Three wheels at a robot's elbow run one inside the other and drive nested tubes; this is the middle one. Axial places count from the plane where its space begins, 2 mm in front of the inner wheel's teeth. A 30-tooth pinion of module 2, 110 mm off the axis, has its teeth from 15 to 35 mm. The inner wheel runs in a bearing of 30 x 47 x 9 mm at 4 to 13 mm. This wheel runs in the outer one on a bearing of 50 x 72 x 12 mm at 42 to 54 mm, and from 60 mm on lies inside a turning tube of 50 mm bore. It drives a 40 mm tube that starts at 19 mm, splined to 44 mm, relieved to 35.2 mm across as far as 58 mm, and plain beyond. Another pinion's end screw reaches in to 10 mm, and its washer comes within 31 mm of the axis. It passes 24 N m, with peaks of 72, at 1,230 rpm in grease; 400 a year.

At 110 mm from a 30-tooth pinion the wheel needs 80 teeth of module 2. They are 18 mm wide and stand at 16 to 34 mm, inside the pinion's width.

The toothed disc cannot start at zero, because the neighbouring end screw is in the way. A slim foot, 58 mm across and 16 mm long, passes that screw's washer with 2 mm to spare and holds the inner bearing.

Each bearing sits between a shoulder and a snap ring, so the wheels locate one another and need no nuts. Behind the outer bearing the hub drops to 48 mm and clears the turning tube by 1 mm all round. The driven tube enters the internal spline with 0.06 mm of play; it is pressed into a plain bore behind it, 0.02 mm tight, which centres it and ends with the wheel at 72 mm.

I turn it from 16MnCr5, broach the spline, hob, case-harden and grind the seats. The flanks stay as hobbed; the teeth are cut 0.12 mm thin to allow for distortion.

The model, in build123d:

```python
"""J5 gear."""

import math
from typing import NamedTuple
from build123d import *

CUT = Mode.SUBTRACT


class Bore(NamedTuple):
    """A milled round seat or face about the z axis of a plane, cut from its mouth to its floor."""
    on: Plane
    d: float
    mouth: float
    floor: float
    fit: bool = False  # finished to size, with a lead-in chamfer
    island: float = 0  # a spigot that is left standing


class Flat(NamedTuple):
    """A milled rectangle, centred on a plane."""
    on: Plane
    length: float
    width: float
    mouth: float
    floor: float
    corner: float = 10


class Groove(NamedTuple):
    """A ring cut by a disc cutter that enters at one diameter and stops at another."""
    on: Plane
    enters: float
    stops: float
    mouth: float
    floor: float


class Holes(NamedTuple):
    """A pattern of holes: drilled, tapped, reamed, bored or spot-faced."""
    on: Plane
    at: list
    d: float
    mouth: float
    floor: float
    kind: str = "drill"
    pitch: float = 0  # if not coarse


class Snap(NamedTuple):
    """A flat snap ring for a shaft (DIN 9925) or a bore (DIN 9926)."""
    seat: float
    groove: float
    t: float
    radial: float

    def beside(self, face, side):
        """Its groove, on one side of a bearing's face."""
        return self.seat, self.groove, *sorted((face, face + side * (self.t + 0.1)))


class Round(NamedTuple):
    """A turned piece: (diameter, height at which it ends) from z = 0, outside and inside."""
    outside: tuple
    inside: tuple = ()
    edge: float = 0.5  # chamfer
    grooves: tuple = ()  # diameters of mouth and floor, start, end
    spline: tuple = ()  # broached: the shaft's diameter, start, end
    pitch: float = 0  # of a thread on the last step


class Key(NamedTuple):
    """Parallel key DIN 6885 A, with the depths of its ways."""
    width: float
    height: float
    length: float
    in_shaft: float
    in_hub: float


class Gear(NamedTuple):
    """A spur gear whose teeth stand on z = 0, or on a foot of some diameter and height."""
    module: float
    teeth: int
    face: float
    hub: tuple = ()
    inside: tuple = ()
    key: Key | None = None
    foot: tuple = ()
    grooves: tuple = ()
    spline: tuple = ()
    thinned: float = 0.04  # in modules: its share of the backlash, which leaves room for what the quench moves

    @property
    def backlash(self):
        return self.thinned * self.module

    @property
    def start(self):
        return self.foot[1] if self.foot else 0

    @property
    def blank(self):
        rim = (self.module * (self.teeth + 2), self.start + self.face)
        return Round((*[self.foot] * bool(self.foot), rim, *self.hub), self.inside, grooves=self.grooves, spline=self.spline)

    @property
    def length(self):
        return self.inside[-1][1]

    @property
    def keyway(self):
        return min(d for d, _ in self.inside) / 2 + self.key.in_hub


def polar(r, angle):
    return r * math.cos(math.radians(angle)), r * math.sin(math.radians(angle))


def oblong(x0, x1, y0, y1, radius=0):
    return [(x, y, radius) if radius else (x, y) for x, y in ((x0, y0), (x1, y0), (x1, y1), (x0, y1))]


def about_z(x=0, y=0, turn=0):
    return Plane((x, y, 0), (*polar(1, turn), 0), (0, 0, 1))


def spline_teeth(d, length):
    return Gear(SPLINE_MODULE, round(d / SPLINE_MODULE) - 2, length, thinned=PLAY / SPLINE_MODULE)


PITCH = {3: 0.5, 4: 0.7, 5: 0.8, 6: 1, 8: 1.25, 10: 1.5, 12: 1.75, 16: 2, 20: 2.5}
LEAD_IN = 1
PLAY = 0.04
SPLINE_MODULE = 1
RELIEF_R = 3
WHEEL_THINNED = 0.06  # with its pinion's 0.04, a backlash of 0.1 module: at module 2 it takes 0.27 mm of growth and run-out
K5 = 0.01
TIGHT = 0.02
CENTRE = [(0, 0)]
ON_Z = about_z()
SNAPS = {"SW70": Snap(70, 68.2, 2, 2.8), "SW50": Snap(50, 48.8, 1.5, 2.3), "SW30": Snap(30, 29.2, 1.5, 2.3), "SW20": Snap(20, 19.2, 1.2, 1.75),
         "SB72": Snap(72, 73.2, 1.5, 2.3), "SB47": Snap(47, 48.2, 1.5, 2.3), "SB32": Snap(32, 33, 1.2, 1.75)}
WRIST_MODULE = 2
WHEEL_TEETH = 80
J5_WHEEL = Gear(WRIST_MODULE, WHEEL_TEETH, 18, ((56, 42), (50 + K5, 59), (48, 72)), ((47 - K5, 13), (42, 19), (37, 44), (40 - TIGHT, 72)), foot=(58, 16),
                grooves=(SNAPS["SB47"].beside(4, -1), SNAPS["SW50"].beside(54, 1)), spline=(40, 19, 44), thinned=WHEEL_THINNED)


def outline(*corners):
    """A face through corners (x, y) or (x, y, radius)."""
    turn = sum(a[0] * b[1] - a[1] * b[0] for a, b in zip(corners, corners[1:] + corners[:1]))
    with BuildSketch() as sketch:
        Polygon(*[c[:2] for c in corners[::1 if turn > 0 else -1]], align=None)
        for x, y, radius in (c for c in corners if len(c) == 3):
            fillet(sketch.vertices().sort_by_distance((x, y, 0))[0], radius)
    return sketch.sketch


def centred(length, width, radius=0):
    return oblong(-length / 2, length / 2, -width / 2, width / 2, radius)


def extruded(on, start, end, corners, draft=0, mode=Mode.ADD):
    extrude(on.offset(start) * outline(*corners), end - start, taper=draft, mode=mode)


def revolved(on, *profile, mode=Mode.ADD):
    """A profile of (radius, height) or (radius, height, blend), turned about the plane's z axis."""
    revolve(Plane(on.origin, on.x_dir, -on.y_dir) * outline(*profile), Axis(on.origin, on.z_dir), mode=mode)


def rounds(on, d, start, end, at=CENTRE, mode=Mode.ADD):
    with Locations(on.offset((start + end) / 2)), Locations(*at):
        Cylinder(d / 2, abs(end - start), mode=mode)


def ring(on, bore, outside, start, end, mode=Mode.ADD):
    revolved(on, *oblong(bore / 2, outside / 2, start, end), mode=mode)


def tap_drill(holes):
    """The core drill of a thread, and the level that it reaches."""
    pitch = holes.pitch or PITCH[holes.d]
    return round((holes.d - pitch) * 20) / 20, holes.floor + math.copysign(3 * pitch, holes.floor - holes.mouth)


def machine(cuts):
    """Cuts seats, flats, grooves and holes into the piece that is being built."""
    drilled = []
    for cut in cuts:
        up = math.copysign(1, cut.mouth - cut.floor)
        above, lead = cut.mouth + up * 0.5, cut.mouth - up * LEAD_IN
        match cut:
            case Flat():
                extruded(cut.on, cut.floor, above, centred(cut.length, cut.width, cut.corner), mode=CUT)
            case Groove():
                ring(cut.on, cut.enters, cut.stops, cut.mouth, cut.floor, CUT)
            case Bore(fit=False):
                ring(cut.on, cut.island, cut.d, cut.floor, above, CUT)
            case Bore(island=0) | Holes(kind="bore" | "blind" | "through"):
                r = cut.d / 2
                revolved(cut.on, (0, cut.floor), (r, cut.floor), (r, lead), (r + LEAD_IN + 0.5, above), (0, above), mode=CUT)
            case Bore():
                r = cut.island / 2
                revolved(cut.on, (cut.d / 2, cut.floor), (r, cut.floor), (r, lead), (r - LEAD_IN - 0.5, above), (cut.d / 2, above), mode=CUT)
            case Holes(kind="pointed"):
                revolved(cut.on, (0, cut.floor - up * 0.3 * cut.d), (cut.d / 2, cut.floor), (cut.d / 2, above), (0, above), mode=CUT)
            case Holes():
                with BuildPart(mode=Mode.PRIVATE) as holes:
                    rounds(cut.on, cut.d, above, cut.floor, cut.at)
                    if cut.kind == "tap":
                        rounds(cut.on, tap_drill(cut)[0], cut.mouth, tap_drill(cut)[1], cut.at)
                drilled += holes.solids()
    if drilled:
        add(drilled, mode=CUT)


def stepped(steps, side, edge):
    """(radius, height) along a turned piece's outside (side 1) or inside (-1), its edges chamfered."""
    points, start = [], 0
    for k, (d, end) in enumerate(steps):
        for level, way, other in ((start, 1, k - 1), (end, -1, k + 1)):
            rise = side * (d - steps[other][0]) / 2 if 0 <= other < len(steps) else math.inf
            corner = [(d / 2 - side * edge, level), (d / 2, level + way * edge)][::way]
            points += corner if d and rise > 2 * edge else [(d / 2, level)]
        start = end
    return points


def turned(size):
    revolved(ON_Z, *stepped(size.outside, 1, size.edge), *stepped(size.inside or ((0, size.outside[-1][1]),), -1, size.edge)[::-1])
    for mouth, floor, start, end in size.grooves:
        if end - start > 4 * RELIEF_R:
            revolved(ON_Z, *oblong(floor / 2, mouth, start, end, RELIEF_R), mode=CUT)
        else:
            ring(ON_Z, mouth + math.copysign(1, mouth - floor), floor, start, end, CUT)
    if size.spline:
        extruded(ON_Z, *size.spline[1:], spline_socket(size.spline[0]), mode=CUT)


def half_tooth(module, teeth, r, backlash):
    """Half the angle, in degrees, that a 20 degree involute tooth covers at a radius."""
    pitch = module * teeth / 2
    unrolled = lambda q: math.tan(a := math.acos(min(pitch * math.cos(math.radians(20)) / q, 1))) - a
    return math.degrees((math.pi * module / 2 - backlash) / (2 * pitch) + unrolled(pitch) - unrolled(r))


def spline_socket(d):
    """The corners of the broach for a 20 degree involute spline."""
    size = spline_teeth(d, 0)
    pitch = size.module * size.teeth / 2
    flank = [(r, half_tooth(size.module, size.teeth, r, -TIGHT)) for r in (pitch - 0.55 * size.module, pitch + 0.25 * size.module, pitch + 1.05 * size.module)]
    return [polar(r, k * 360 / size.teeth + side * half) for k in range(size.teeth) for side in (-1, 1) for r, half in flank[::-side]]


def tooth_gaps(gear, start):
    pitch = gear.module * gear.teeth / 2
    root = pitch - 1.25 * gear.module
    foot = max(root + 0.4 * gear.module, pitch * math.cos(math.radians(20)))
    edge = lambda r: 180 / gear.teeth - half_tooth(gear.module, gear.teeth, r, gear.backlash)
    with BuildSketch() as gap:
        with BuildLine():
            flanks = [ThreePointArc(*[polar(r, side * edge(r)) for r in (foot, pitch, pitch + 1.05 * gear.module)]) for side in (1, -1)]
            Polyline(flanks[0] @ 0, polar(root, 0.6 * edge(foot)), polar(root, -0.6 * edge(foot)), flanks[1] @ 0)
            Polyline(flanks[0] @ 1, (pitch + 2 * gear.module, 0), flanks[1] @ 1)
        make_face()
    extrude([Pos(0, 0, start) * Rot(0, 0, (k + 0.5) * 360 / gear.teeth) * gap.face() for k in range(gear.teeth)], gear.face, dir=(0, 0, 1), mode=CUT)


size = J5_WHEEL
cuts = ()

with BuildPart() as gear:
    turned(size.blank)
    tooth_gaps(size, size.start)
    if size.key:
        extruded(ON_Z, 0, size.length, oblong(0, size.keyway, -size.key.width / 2, size.key.width / 2), mode=CUT)
    machine(cuts)

result = gear.part
```
